- Front half of a toy robot's right shoulder armour. The arm lifts sideways inside it, 7° to 70°.
- Datum: lift axis, at the joint with the back half. u outward, v up, w forward; mm.
- Back half: sleeves stand 1 mm forward of w = 0 at (0, 0), 8.1 outside and 5.6 inside, and at (−9.7, 21.5), 4.6 inside.
- Upper arm: bore 8.5, front face w = 12. A rubber ring, 8.5 × 1.5, is squeezed to 1.2 on it.
- The arm's fin, ±6 thick, has its upper flank from (18, −1.5) to (29.6, −14) at 0°. The armour must stop it at 70°.
- Shoulder stub: neck 11 square at v = 0; plate u −16.15 to −12.6, v −12.7 to 12.5, w to 15.2. Its collar ends at u = −18.5.
- Load: 20 N at the fist, 137 from the axis.
- 60,000 a year.

The load of 20 N × 137 mm = 2.7 N m must pass from the arm through this shell into the stub. It is an ABS half shell with 2 mm walls, moulded straight off its parting plane.

- **Hinge:** an 8.1 mm journal stands on the axis and continues the back half's sleeve, so the arm turns on one even pin with a screw through its middle. An 11.6 mm shoulder at w = 13.2 squeezes the ring to 1.2 mm. Solid round the 2 mm pilot hole, this shoulder would be 4.8 mm thick on a 2 mm shell, and leave a sink mark in the boss outside. So the boss is cored from outside, 7.6 mm wide down to w = 15.5, and the pilot hole ends at w = 13.5. That leaves the shoulder 2 mm of wall and floor, and the screw, which ends at w = 6, keeps its full grip.
- **Lift stop:** a slot 6.4 mm deep lets the fin pass and ends where the fin stands at 70°. It bears about 25 mm from the axis, so 2.7 N m gives 110 N, shared with the back half.
- **Stub:** the inner wall closes round the neck. A rib behind the plate leaves less than 0.15 mm of play in all.
- **Mouth:** the shell is open below and outside, for the arm's sweep.

A raised round boss, open in the middle, marks the hinge outside.

The part in CadQuery (millimetres):

```python
"""Right armour front."""

import math
import cadquery as cq

WALL = 2
DRAFT = 1
PIN_DRAFT = 0.5
FAR = 70
SPIGOT = 1  # each boss enters its sleeve so far, and sets the halves to each other


def tan(degrees):
    return math.tan(math.radians(degrees))


def polar(radius, degrees):
    return radius * math.cos(math.radians(degrees)), radius * math.sin(math.radians(degrees))


def oblong(u0, u1, v0, v1):
    return [(u0, v0), (u1, v0), (u1, v1), (u0, v1)]


def stroke(start, end, width=0.8):
    """The outline of a line of that width."""
    a, b = cq.Vector(*start), cq.Vector(*end)
    way = (b - a).normalized()
    m = cq.Vector(-way.y, way.x) * (width / 2)
    return [(q.x, q.y) for q in (a + m, b + m, b - m, a - m)]


def contour(outline, inset=0.0):
    """The closed wire of an outline, moved in by inset."""
    points = [cq.Vector(p[0], p[1]) for p in outline]
    hand = math.copysign(1, sum(a.cross(b).z for a, b in zip(points, points[1:] + points[:1])))
    corners = []
    for k, p in enumerate(points):
        a, b = (p - points[k - 1]).normalized(), (points[(k + 1) % len(points)] - p).normalized()
        p = p + cq.Vector(-(a + b).y, (a + b).x) * (hand * inset / (1 + a.dot(b)))
        if len(outline[k]) > 2 and outline[k][2]:
            r = max(outline[k][2] - inset * math.copysign(1, hand * a.cross(b).z), 0.3)
            half = math.acos(a.dot(b)) / 2
            corners.append((
                p - a * (r * math.tan(half)),
                p + (b - a).normalized() * (r * (1 / math.cos(half) - 1)),
                p + b * (r * math.tan(half)),
            ))
        else:
            corners.append((p,))
    edges = []
    for here, there in zip(corners, corners[1:] + corners[:1]):
        if len(here) > 1:
            edges.append(cq.Edge.makeThreePointArc(*here))
        edges.append(cq.Edge.makeLine(here[-1], there[0]))
    return cq.Wire.assembleEdges(edges)


def pad(outline, high, base=0.0, wall=0.0, draft=DRAFT, bevel=0.0, inset=0.0):
    """An outline raised from base to high, leaning in by draft. With wall: the room inside it, open at the base."""
    levels = [(base - bool(wall), 0), (high - wall, 0)]
    if bevel:
        cut = max(bevel - 0.6 * wall, 0.3)
        levels[1:] = [(high - wall - cut, 0), (high - wall, cut)]
    wires = [
        contour(outline, inset + wall + more + (h - base) * tan(draft)).moved(cq.Location(cq.Vector(0, 0, h)))
        for h, more in levels
    ]
    if not draft and not bevel:
        solid = cq.Solid.extrudeLinear(wires[0], [], cq.Vector(0, 0, levels[1][0] - levels[0][0]))
    else:
        solid = cq.Solid.makeLoft(wires, True)
    return cq.Workplane(obj=solid)


def pin(at, start, end, d, draft=0.0):
    """A round pin or hole from one height to another; d holds at start, and it widens by draft."""
    foot, up, long = cq.Vector(at[0], at[1], start), cq.Vector(0, 0, 1), end - start
    if draft:
        solid = cq.Solid.makeCone(d / 2, d / 2 + long * tan(draft), long, foot, up)
    else:
        solid = cq.Solid.makeCylinder(d / 2, long, foot, up)
    return cq.Workplane(obj=solid)


def turned(profile):
    """A profile of (radius, height[, corner radius]) revolved about the Z axis."""
    wire = contour(profile).moved(cq.Location(cq.Vector(0, 0, 0), cq.Vector(1, 0, 0), 90))
    return cq.Workplane(obj=cq.Solid.revolve(wire, [], 360, cq.Vector(0, 0, 0), cq.Vector(0, 0, 1)))


ARMOUR_IN, ARMOUR_HALF, ARM_HALF = -18.2, 17.5, 12
LIFT_RANGE = (7, 70)  # the lowered arm stops clear of the thigh
ARMOUR = [(ARMOUR_IN, -13.5, 2), (-8.5, -18.4, 3), (9.3, -17.3, 3), (18.7, -9.3, 3), (23.4, 10.4, 1.5), (13.8, 27.6, 24), (-4.3, 26.8), (-14.6, 33, 2.4), (ARMOUR_IN, 15, 20)]
ARMOUR_FACE = [(-30, ARMOUR_HALF), (12, ARMOUR_HALF), (40, 11.5)]  # up, height
ARMOUR_NOTCH = [(13.8, 0.9), (26, -5.6), (32, 4), (25, 12)]
STRUT_ANGLE, DIMPLES = 118, (-146, -107, -67, -28)
LIFT_PIN, LIFT_RING = 8.1, (8.5, 1.5, 1.2)  # journal; friction ring: bore, cord, squeezed height
BOSS_CORE = (7.6, ARMOUR_HALF - WALL)  # the core in the front's boss, which saves it from a sink mark: diameter and the height of its floor
ARMOUR_SCREWS = [((0, 0), 5.4, 2.0, BOSS_CORE[1] - WALL), ((-9.7, 21.5), 4.4, 1.7, 13.255)]  # place, boss, pilot, end of the pilot hole a wall short of the outside
STUB_NECK = 11
STUB_HEAD = [(-16.15, -12.7), (-14, -12.7), (-12.6, -10.45), (-12.6, 12.5), (-16.15, 12.5)]  # the plate on which the armour sits; its slope stops the hanging arm
FIN = [(18, -1.5), (29.6, -14, 1), (28.8, -18, 1), (14, -20.5), (10, -8)]


def faceted(wall=0.0):
    """Angular armour: all that lies under its face, lowered by wall."""
    (v0, top), (crease, _), (v1, low) = ARMOUR_FACE
    slope = math.atan2(top - low, v1 - crease)
    return (
        cq.Workplane("YZ", origin=(-30, 0, 0))
        .polyline([
            (v0, -3),
            (v1, -3),
            (v1, low - wall / math.cos(slope)),
            (crease - wall * math.tan(slope / 2), top - wall),
            (v0, top - wall),
        ])
        .close()
        .extrude(65)
    )


def armour_body(wall=0.0):
    return pad(ARMOUR, ARMOUR_HALF, wall=wall, bevel=1).intersect(faceted(wall))


def armour_skin():
    skin = armour_body()

    # panel lines
    face = faceted(0.4)
    for start, end in [((10.5, 3), (20.3, 12)), ((-16.5, 2), (-10, 2.3)), ((-16.5, -2.2), (-10, -1.9))]:
        skin = skin.cut(pad(stroke(start, end, 0.7), FAR, draft=0).cut(face))

    # strut, with its recess
    line = stroke(polar(8, STRUT_ANGLE), polar(22.5, STRUT_ANGLE), 7.8)
    strut = [(*p, r) for p, r in zip(line, (0, 3.6, 3.6, 0))]
    skin = skin.union(pad(strut, ARMOUR_HALF + 0.6, 10, draft=0).intersect(faceted(-0.6)))
    skin = skin.cut(pad(strut, 25, 10, draft=0, inset=1.5).cut(faceted(0.1)))

    # boss and dimples
    profile = [(0, -1), (11.4, -1), (11, 0.7), (9.3, 0.7), (8.5, 3.8, 2), (0, 4.2)]
    skin = skin.union(turned([(r, ARMOUR_HALF + h, *c) for r, h, *c in profile]))
    for a in DIMPLES:
        skin = skin.cut(pin(polar(14.4, a), ARMOUR_HALF - 0.7, 20, 1.8, 35))
    return skin


def armour_room():
    inner = ARMOUR_IN + WALL
    seat = ARM_HALF + LIFT_RING[2]
    flank = [polar(math.hypot(*p[:2]), math.degrees(math.atan2(p[1], p[0])) + LIFT_RANGE[1] + 0.2) for p in FIN[:2]]
    mouth = [(inner, -10), (inner, -25), (35, -25), (35, 17), (18, 8.5)]
    room = (
        armour_body(WALL)
        .union(pad(mouth, ARMOUR_HALF - WALL, -1, draft=PIN_DRAFT, inset=0.02))  # the mouth
        .union(pad([*flank, (35, 25), (20, 0)], 6.4, -1))  # the fin's slot, whose end stops the lift
        .union(pin((0, 0), 10, ARMOUR_HALF + 2.1, 14.5, -PIN_DRAFT))
    )
    for at, boss, _, _ in ARMOUR_SCREWS:
        room = room.cut(pin(at, 0, FAR, boss, PIN_DRAFT))
    plate = oblong(STUB_HEAD[2][0] - 0.1, STUB_HEAD[2][0] + 2.3, -8, 13)
    return (
        room.cut(pin((0, 0), seat, FAR, 11.6, PIN_DRAFT))
        .cut(pad(plate, FAR, ARM_HALF + 0.4, draft=-PIN_DRAFT))  # holds the stub's plate against the wall
        .cut(pin((0, 0), SPIGOT, FAR, LIFT_PIN, PIN_DRAFT))
    )


def armour():
    part = armour_skin().cut(armour_room())
    # Pilot holes, cored down to the wall
    for at, _, pilot, end in ARMOUR_SCREWS:
        part = part.cut(pin(at, -0.5, end, pilot + 0.06, -PIN_DRAFT))
    neck = STUB_NECK / 2 + 0.05
    return (
        part.cut(pad(ARMOUR_NOTCH, 25, 10, draft=0))
        .cut(pad(oblong(-22, -15, -neck, neck), neck, -1, inset=-0.02))
        .cut(pin((0, 0), BOSS_CORE[1], FAR, BOSS_CORE[0], PIN_DRAFT))
    )


# drawn lying on its parting, then stood up to face the front
left = armour().rotate((0, 0, 0), (1, 0, 0), 90)

result = left.mirror("YZ")
```
